A welding robot carries its wire feeder on the elbow. The feeder's body can stand at welding voltage, up to 113 V, and the arm must not. Your piece separates them.

Origin: the elbow's axis, x forward, y left. The feeder's flat base covers x = -165 to -10 and y = -40 to 60. Below it lies a steel bracket, x = -170 to 16. Four M6 screws come up through the bracket at x = -150 and -70, y = -18 and 50. They stand in insulating bushes 8.8 across, which reach 3 above the bracket. Bolt heads on the bracket begin at y = -55.

The gap between bracket and feeder is planned for 5. The feeder weighs 5.6 kg and is shaken with every move. Spatter and dust settle around it. 1,500 a year.

Solid plastic 5 thick is ample for 113 V. What can fail is the edge, where dust builds a bridge. So the plate stands 2 to 3 out beyond the feeder's base all round, and a path over its edge is 7 or more long. It measures 160 x 104, with corners of 5, and ends 13 short of the bolt heads.

Acetal takes up hardly any moisture and is stiff enough to stay flat under the screws. Their pull bears mostly close round them. From a screw's head of 10 it spreads through 2 of the bush's collar and 5 of bracket to a ring about 18 across, less the hole of 9: 6 kN on 191 mm² is 31 MPa. Acetal creeps at that, and the screws lose part of their pull. Even with half of it gone, 12 kN at a friction of 0.15 holds 1.8 kN, and the feeder shaken at 5 g pulls with 0.27 kN.

It is a flat outline with holes, so it is laser-cut from 5 mm sheet and needs no tool.

Four holes of 9 fit over the bushes with 0.1 a side. The bushes place the plate, and keep each screw central in its hole.

CAD program (CadQuery, mm):

```python
"""Feeder insulator. x and y count from the elbow's axis; z = 0 is the plate's underside, 95 above that axis."""

import cadquery as cq

CLEARANCE = {3: 3.4, 4: 4.5, 5: 5.5, 6: 6.6, 8: 9, 10: 11, 12: 13.5, 16: 18}

THICK = 5
FEEDER_SCREWS = [(x, y) for x in (-150, -70) for y in (-18, 50)]
FEEDER_HOLES = CLEARANCE[8]  # each screw stands in an insulating bush

pad = (
    cq.Workplane("XY")
    .moveTo((-168 - 8) / 2, (-42 + 62) / 2)
    .rect(168 - 8, 42 + 62)
    .extrude(THICK)
    .edges("|Z")
    .fillet(5)
    .faces(">Z")
    .workplane(origin=(0, 0, THICK))
    .pushPoints(FEEDER_SCREWS)
    .hole(FEEDER_HOLES)
)

result = pad
```
